This part joins the left and right wing spars inside the fuselage of a 150 kg drone. The wings come off for every transport. Measure from the aircraft's centre line, on the spars' common axis.

- Each wing spar is 30 mm wide and 60 mm high outside, with 3 mm corners. It slides in by hand from 319 mm out and ends 13 mm from the centre.
- An M6 bolt locks each wing spar from below, 295 mm from the centre.
- Root ribs are bonded round both ends, with their outer faces at 319 mm. Two upright frames are bonded to the front and rear sides. All are cut and placed to suit.
- A way for cables begins 39 mm below the axis.
- The wings bring in 1,460 N m of bending at 2.5 g.
- Rain gets in at the joints.
- 40 are needed a year.

The wing spars stop 13 mm short of the centre on each side, so there this part carries all 1,460 N m alone. A closed box does that and is also the socket.

I choose drawn 7075-T6 box, 36 × 66 mm with 2.8 mm walls. Its inside is 30.4 × 60.4 mm, which leaves 0.2 mm a side for sliding. Walls 0.2 mm too thick, which usual limits for drawn box allow, would take all of that, so the box is ordered by its inside, with limits of 0 and +0.2 mm on both sizes. Its section modulus is about 9,100 mm³, so the middle sees 160 MPa, about a third of yield. The reserve is useful at the mouths, where a wing spar presses with roughly 1,460 / 0.3 = 4,900 N.

The underside lies 33 mm below the axis, clear of the cables. The length is 638 mm, flush with the ribs' outer faces. The only machining after sawing is two 6.6 mm holes in the underside for the lock bolts. Bare 7075-T6 pits in the wet, and a wing spar wipes grease away each time it slides in. The part is therefore anodised and sealed inside and out after drilling, before the ribs and frames are bonded on, and is greased inside against galling. Glue holds poorly on a sealed film, so where ribs and frames go the film is abraded off and the metal degreased just before bonding.

CAD program (OpenSCAD, mm):

```openscad
// Centre spar. z runs along it from one end, so the aircraft's centre line is at z = 319; y points up from the spars' axis.

$fn = 96;

root_x = 319;
centre_spar = [36, 66, 2.8, 2];
root_bolt_x = 295;
eps = 0.01;

// A box section (width, height, wall, corner radius) along z, from 0.
module box_tube(size, length) {
    w = size[0];
    h = size[1];
    wall = size[2];
    r = size[3];
    difference() {
        linear_extrude(length)
            offset(r) square([w - 2 * r, h - 2 * r], center = true);
        translate([0, 0, -eps])
            linear_extrude(length + 2 * eps)
                square([w - 2 * wall, h - 2 * wall], center = true);
    }
}

// A round tool along y that reaches length each way from at.
module pin(at, d, length) {
    translate(at)
        rotate([90, 0, 0])
            cylinder(d = d, h = 2 * length, center = true);
}

difference() {
    box_tube(centre_spar, 2 * root_x);
    for (side = [1, -1])
        pin([0, -centre_spar[1] / 2, root_x + side * root_bolt_x], 6.6, 6);
}
```
